Please design the nut that clamps the inner rings of a ball screw's bearing pair. The screw's end has an M6 × 0.75 thread. The nut bears on a steel spacer 8.5 mm in outside diameter and 6.1 mm in bore; take the spacer's face as the datum.

A coupling begins 4.4 mm from that face. The nut turns with the screw at up to 1,200 rpm inside a 17.5 mm bore, and is tightened by a socket put in along the axis before the coupling is fitted. After that only a window in the housing's underside gives access. It is 8 mm wide and runs from just before the spacer's face to beyond the coupling's start.

Axial load reaches 740 N either way. The nut must not work loose when the screw reverses. Greased, indoors; 300 a year.

Hexagon bar gives the spanner flats for nothing, so the nut is sawn from 10 mm C45 bar. Thread and bearing face are cut in one chucking, which keeps the face square to the thread and the clamping even on the spacer. It is blackened.

Ten millimetres across the flats means about 11.5 mm over the corners, which leaves room for a socket's wall inside the 17.5 mm bore. The length is 4 mm, 0.4 mm short of the coupling. The clamping must exceed the 740 N, or the rings could part. With clamping of twice the load, and the load itself on top, the thread shears at about 3 × 740 / (π × 5.5 × 4 × 0.5) = 64 MPa, where C45 bears about 200.

Reversals could loosen it, so an M2 set screw enters through one flat, halfway along, where the window shows it. The wall there is 2 mm, enough for a screw 2 mm long that does not stand out. Both ends are bevelled at the corners to lead the socket on.

The model, in build123d:

```python
"""Locknut."""

import math
from build123d import *

JOURNAL_D = 6
LOCKNUT_L, LOCKNUT_FLATS, LOCKNUT_FACE_D = 4, 10, 9.6  # a deep socket reaches it from the coupling's side


def turned(profile):
    """A round body about z, from its (radius, z) corners."""
    with BuildPart() as body:
        with BuildSketch(Plane.XZ):
            Polygon(*profile, align=None)
        revolve(axis=Axis.Z)
    return body.part


def facing(point, way):
    """A place whose z axis points that way."""
    return Plane(origin=point, z_dir=way).location


with BuildPart() as nut:
    with BuildSketch():
        RegularPolygon(LOCKNUT_FLATS / 2, 6, major_radius=False)
    extrude(amount=LOCKNUT_L)
    face, bevel = LOCKNUT_FACE_D / 2, 1.5 * math.tan(math.radians(30))
    add(turned([(0, 0), (face, 0), (face + 1.5, bevel), (face + 1.5, LOCKNUT_L - bevel), (face, LOCKNUT_L), (0, LOCKNUT_L)]), mode=Mode.INTERSECT)
    Hole(JOURNAL_D / 2)  # M6 x 0.75
    with Locations(facing((0, LOCKNUT_FLATS / 2, LOCKNUT_L / 2), (0, 1, 0))):
        Hole(2 / 2, LOCKNUT_FLATS / 2)  # M2 set screw

result = nut.part
```
